In a robotic mower, a hand dial sets the cutting height through this part, which carries the 8.6 N cutting head. The head rests on it by a steel pin of 5 mm, level and pointing at the dial's axis, with its tip 27 mm from it. Turning the dial by 288 degrees must lower the pin's centre evenly from 177 to 137 mm above the lawn, and the head must be able to jump up freely. It is hung on from below when this part is already in the lid. The lid's bore is 13.4 mm at its mouth at 182.3 mm, 12.56 mm at 183 mm and 12.34 mm from 192.5 mm up, with a 12 x 2 mm O-ring at 195.6 mm and a bearing face for an E-clip at 198.6 mm. The dial sits from 200 to 207.5 mm, held by an M4 screw. Keep between 21 and 34.5 mm radius below 161 mm, clear of motor and lead even when the head jumps by its 5 mm. 20,000 a year.

Forty millimetres in 288 degrees is a helix of 50 mm a turn. I hang a drum with a 2.5 mm wall round the motor and run the ramp along its outside, out to 34 mm radius, so the pin has 7 mm to rest on. Nothing lies above the pin, and the head can jump. The ramp runs on past both end settings, but leaves a gap of more than 45 degrees, through which the pin comes up at assembly.

The head's weight turns the cam back with only 8.6 x 50 / 2π = 68 N mm. At this slope friction may not hold it, so the dial needs a detent. Acetal slides on steel without grease.

A spindle of 12 mm rises through the lid, with a groove for the clip, a flat that drives the dial and a hole for an M4 insert. Its edges are tapered by 0.5 mm over 1.5 mm, so that they don't cut the O-ring. The mould parts along the ramp's underside, and its steps lean 4 degrees. The clip's groove is an undercut that this parting doesn't free, so the mould needs two slides round the spindle's end, which stop above the O-ring.

CAD program (build123d, mm):

```python
"""Height cam."""

import math
from build123d import *

CUT = Mode.SUBTRACT
SIDES = (-1, 1)
DRAFT, SEAT_L = 1, 7.5  # degrees, and the length of the dial's seat on the spindle
SHUT_OFF = 4
CORNER_R = 1
LIFT = 40
DIAL_STEP = 36
DIAL_MARKS = 9
DIAL_TURN = DIAL_STEP * (DIAL_MARKS - 1)
JOURNAL_D, JOURNAL_Z = 12, 200
SPINDLE_TOP = JOURNAL_Z + SEAT_L
SPINDLE_GROOVE = (10, JOURNAL_Z - 1.4, JOURNAL_Z - 0.1)  # for an E-clip DIN 6799: diameter, from, to
LEAD_IN = (0.5, 1.5)  # across and along, 18 degrees (ISO 3601-2): on each edge that the lid's O-ring is pushed over
CAM_LEAD, CAM_R, CAM_OVER, RAMP_T = LIFT * 360 / DIAL_TURN, (23.5, 26, 34), 12, 3
CARRIER_Z = (93, 182)
FOLLOWER_Z = 177
FOLLOWER_R = 27
FOLLOWER_D = 5


def outline(points, plane=Plane.XY, radius=0):
    """A polygon as a sketch, with rounded corners if a radius is given."""
    if sum(a[0] * b[1] - a[1] * b[0] for a, b in zip(points, [*points[1:], points[0]])) < 0:
        points = points[::-1]
    with BuildSketch(plane) as sketch:
        Polygon(*points, align=None)
        if radius:
            fillet(sketch.vertices(), radius)
    return sketch.sketch


def turned(profile, x=0, y=0):
    """The solid that a profile of (r, z) makes about an upright axis."""
    return Pos(x, y) * Solid.revolve(outline(profile, Plane.XZ).face(), 360, Axis.Z)


def peg(x, y, z0, z1, d, draft=DRAFT):
    """A round boss or core pin, d across at z0, that narrows by its draft toward z1."""
    plane, length = Plane((x, y, z0), x_dir=(1, 0, 0), z_dir=(0, 0, z1 - z0)), abs(z1 - z0)
    if not draft:
        return Solid.make_cylinder(d / 2, length, plane)
    return Solid.make_cone(d / 2, d / 2 - length * math.tan(math.radians(draft)), length, plane)


def rib(x0, x1, y0, y1, z0, z1, draft=0.6):
    """A rib or pad with its root at z0, drafted toward z1."""
    lean = abs(z1 - z0) * math.tan(math.radians(draft))
    (x0, x1), (y0, y1) = sorted((x0, x1)), sorted((y0, y1))
    ends = [Wire.make_polygon([(x0 + k, y0 + k, z), (x1 - k, y0 + k, z), (x1 - k, y1 - k, z), (x0 + k, y1 - k, z)]) for z, k in ((z0, 0), (z1, lean))]
    return Solid.make_loft(ends, ruled=True) if draft else Solid.make_box(x1 - x0, y1 - y0, abs(z1 - z0), Plane((x0, y0, min(z0, z1))))


def block(x0, x1, y0, y1, z0, z1):
    return rib(x0, x1, y0, y1, z0, z1, 0)


def inside_corners(part, *levels):
    """The edges at which two faces meet in a hollow corner; with levels, only those that lie flat at one of these heights."""
    sides = {}
    for face in part.faces():
        for edge in face.edges():
            sides.setdefault(edge, []).append(face)

    def level(edge):
        return not levels or any(all(abs(v.Z - z) < 0.01 for v in edge.vertices()) for z in levels)

    def hollow(edge, first, second):
        middle = edge @ 0.5
        return first.normal_at(middle).cross(second.normal_at(middle)).dot(edge % 0.5) < -0.4
    return ShapeList(edge for edge, faces in sides.items() if len(faces) == 2 and level(edge) and hollow(edge, *faces))


def revolved(profile):
    with BuildPart() as piece:
        revolve(outline(profile, Plane.XZ), Axis.Z)
    return piece.part


def d_line(d, flat, z):
    """The section of a shaft or bore with one flat, which lies toward +x."""
    ends = [(flat - d / 2, s * math.sqrt(flat * (d - flat)), z) for s in SIDES]
    return Wire([Edge.make_three_point_arc(ends[1], (-d / 2, 0, z), ends[0]), Edge.make_line(*ends)])


def d_shape(d, flat, z0, z1, draft=0.6):
    less = 2 * (z1 - z0) * math.tan(math.radians(draft))
    return Solid.make_loft([d_line(d, flat, z0), d_line(d - less, flat - less, z1)], ruled=True)


def ramp_z():
    """The ramp's height under the follower, at the highest setting."""
    return FOLLOWER_Z - FOLLOWER_D / 2 * math.hypot(1, CAM_LEAD / (2 * math.pi * FOLLOWER_R))


def along_ramp(section):
    """A section of (r, height above the ramp) swept down the cam's helix, which starts just before -x, where the pin lies."""
    turn, start = DIAL_TURN + 2 * CAM_OVER, ramp_z() + CAM_LEAD * CAM_OVER / 360
    path = Edge.make_helix(CAM_LEAD, CAM_LEAD * turn / 360, CAM_R[1], lefthand=True)
    swept = Solid.sweep(outline(section, Plane.XZ).face(), path, is_frenet=True)
    return Pos(0, 0, start - CAM_LEAD * turn / 360) * Rot(Z=180 - CAM_OVER + turn) * swept


def ramp_end(reach, width, top):
    """What is cut from the low end of the cam's wall, so that the mould can shut along it."""
    return Rot(Z=180 + DIAL_TURN + CAM_OVER) * rib(CAM_R[0] / 3, reach, -4.1, width, ramp_z() - LIFT - 2 * RAMP_T - 2, top, SHUT_OFF)


def lead_in(z, r):
    """What is taken off the upper edge of a shaft that an O-ring is pushed down on to."""
    across, along = LEAD_IN
    return turned([(r - across, z), (r + across, z), (r + across, z - 2 * along)])


def ring(bore, outside, z0, z1):
    return revolved([(bore / 2, z0), (outside / 2, z0), (outside / 2, z1), (bore / 2, z1)])


inner, outer, edge = CAM_R
top = CARRIER_Z[1]
with BuildPart() as cam:
    add(along_ramp([(inner, -RAMP_T), (edge, -RAMP_T), (edge, 0), (outer, 0), (outer - 0.6, 55), (inner - 0.6, 55)]))
    add([block(-50, 50, -50, 50, top, top + 80), ramp_end(edge + 5, 6, top + 1)], mode=CUT)
    add([peg(0, 0, top - 3, top, 2 * inner + 2, 0), peg(0, 0, JOURNAL_Z - 0.1, top, JOURNAL_D, -0.6), d_shape(JOURNAL_D, JOURNAL_D - 1.5, JOURNAL_Z - 0.1, SPINDLE_TOP)])
    fillet(inside_corners(cam.part, top - 3), CORNER_R)
    fillet([inside_corners(cam.part).sort_by(SortBy.LENGTH)[-1], *inside_corners(cam.part, top)], 0.8 * CORNER_R)  # the roots of ramp and spindle, clear of follower and lid
    add(ring(SPINDLE_GROOVE[0], JOURNAL_D + 2, *SPINDLE_GROOVE[1:]), mode=CUT)
    add([lead_in(SPINDLE_TOP, JOURNAL_D / 2 - 0.08), lead_in(SPINDLE_GROOVE[1], JOURNAL_D / 2 + 0.03)], mode=CUT)
    add([peg(0, 0, top - 3, JOURNAL_Z - 3, 6.6), turned([(0, JOURNAL_Z + 0.5), (2.1, JOURNAL_Z + 0.5), (2.1, SPINDLE_TOP - 6), (2.47, SPINDLE_TOP - 6), (2.47, SPINDLE_TOP), (0, SPINDLE_TOP)])], mode=CUT)

result = cam.part
```
